Two of these link a shin strut to the ankle of a leg brace, one 16 mm behind the other. They step the load inward towards the foot.

Datum is the bottom of the upper socket, where the rod's top end sits. From there the rod leaves downward, leaning inward 12° from plumb. The lower socket is plumb, and its bottom lies 94.2 mm below and 22.6 mm inward of the datum. Both sockets are 8.1 mm bores, 16 mm deep. Each has a 4 mm hole through its walls, 7 mm from the socket's bottom, square to the rod and in the plane of the inward step.

When the wearer stands on the toes, 88 N m bends the pair fore and aft. That pulls one rod and pushes the other with up to 5.5 kN. It's used indoors, near skin and clothing. 160 a year.

An 8 mm round rod fills the sockets with 0.1 mm of play for adhesive. It has to start at 12° and end plumb, 22.6 mm further in. Keeping the 12° lean down to a single bend would give only about 16 mm. So the rod first bends to 26°, runs 20 mm, and then bends back to plumb. Both bends have a 25 mm centreline radius, about three diameters, and lie in one plane, which suits a rod bender.

A 4 mm cross hole 7 mm from each end takes a pin. It leaves about 19.7 mm² of section, so 5.5 kN makes 280 MPa there. The crank adds bending, estimated at 440 MPa and still to be tested. That calls for 42CrMo4 hardened and tempered to a yield of about 1,100 MPa. The rod is bent and drilled soft, then heat-treated, and painted against rust. The last 16 mm at each end stay bare, as paint would fill the play that the adhesive needs.

The model, in FreeCAD:

```python
"""Ankle rod. Bonded and cross-pinned at both ends. The ankle's load pulls or pushes it with up to 5.5 kN (a pin bears 11.2), and bends it to an estimated 440 MPa (it yields at 1100).

The top end's middle is the origin, and the first run lies along +X. Inward is toward -Z, and plumb down leans 12 degrees from +X toward +Z.
"""

import math
import FreeCAD as App
import Part
from FreeCAD import Vector

SHANK = 388
ARM_Z = -7
ARM_T = 6
KNEE_BEND = 100
SHANK_LEAN = 12
BAR_T = 6
CLAMP_SPAN = (160, 196)
ROD_SEAT = 16
ROD_D = 8
ROD_R = 25
ROD_CRANK = 26
ROD_RUNS = (45, 20)
ROD_PIN, ROD_PIN_AT = 4, 7  # hole for an ISO 8752 pin, and its place from each end of a rod
HEAD_TOP = 35


def run_of(step):
    return step[0] * math.radians(abs(step[1])) if isinstance(step, tuple) else step


def length_of(path):
    return sum(map(run_of, path))


def station(path, s):
    """The frame at length s along a path of straights and (radius, angle) bends, which starts along x and bends toward z."""
    frame = App.Placement()
    for step in path:
        run = min(s, run_of(step))
        if isinstance(step, tuple):
            radius = math.copysign(step[0], step[1])
            turn = App.Rotation(Vector(0, 1, 0), -math.degrees(run / radius))
            frame = frame * App.Placement(Vector(0, 0, 0), turn, Vector(0, 0, radius))
        else:
            frame = frame * App.Placement(Vector(run, 0, 0), App.Rotation())
        s -= run
    return frame


SHANK_FRAME = App.Placement(Vector(0, -KNEE_BEND, ARM_Z + ARM_T / 2), App.Rotation(Vector(1, 0, 0), SHANK_LEAN))
BAR_Z = -ARM_T / 2 - BAR_T  # the shank bar's inner face
ROD_Z = BAR_Z + BAR_T / 2
ROD_START = SHANK_FRAME * App.Placement(Vector(0, ROD_SEAT - CLAMP_SPAN[1], ROD_Z), App.Rotation(Vector(0, 0, 1), -90))
ROD_UPPER = [ROD_RUNS[0], (ROD_R, SHANK_LEAN - ROD_CRANK), ROD_RUNS[1], (ROD_R, ROD_CRANK)]
ROD_PLUMB = (ROD_START * station(ROD_UPPER, length_of(ROD_UPPER))).Base
ROD_PATH = ROD_UPPER + [SHANK + ROD_PLUMB.y - HEAD_TOP + ROD_SEAT]


def wire_form(path, section):
    """A section (a face across x) swept along a path of straights and bends."""
    pieces = []
    for k, step in enumerate(path):
        start = station(path, length_of(path[:k]))
        face = section.transformed(start.toMatrix())
        if isinstance(step, tuple):
            way = math.copysign(1, step[1])
            centre = start.multVec(Vector(0, 0, way * step[0]))
            pieces.append(face.revolve(centre, Vector(0, -way, 0), abs(step[1])))
        else:
            pieces.append(face.extrude(start.Rotation.multVec(Vector(step, 0, 0))))
    return pieces[0].multiFuse(pieces[1:]).removeSplitter()


ROD_HOLES = [station(ROD_PATH, s) for s in (ROD_PIN_AT, length_of(ROD_PATH) - ROD_PIN_AT)]

section = Part.Face(Part.Wire(Part.makeCircle(ROD_D / 2, Vector(0, 0, 0), Vector(1, 0, 0))))
rod = wire_form(ROD_PATH, section)
pin_hole = Part.makeCylinder(ROD_PIN / 2, ROD_D + 1, Vector(0, 0, -(ROD_D + 1) / 2))
for hole in ROD_HOLES:
    rod = rod.cut(pin_hole.transformed(hole.toMatrix()))

result = rod
Part.show(result)
```
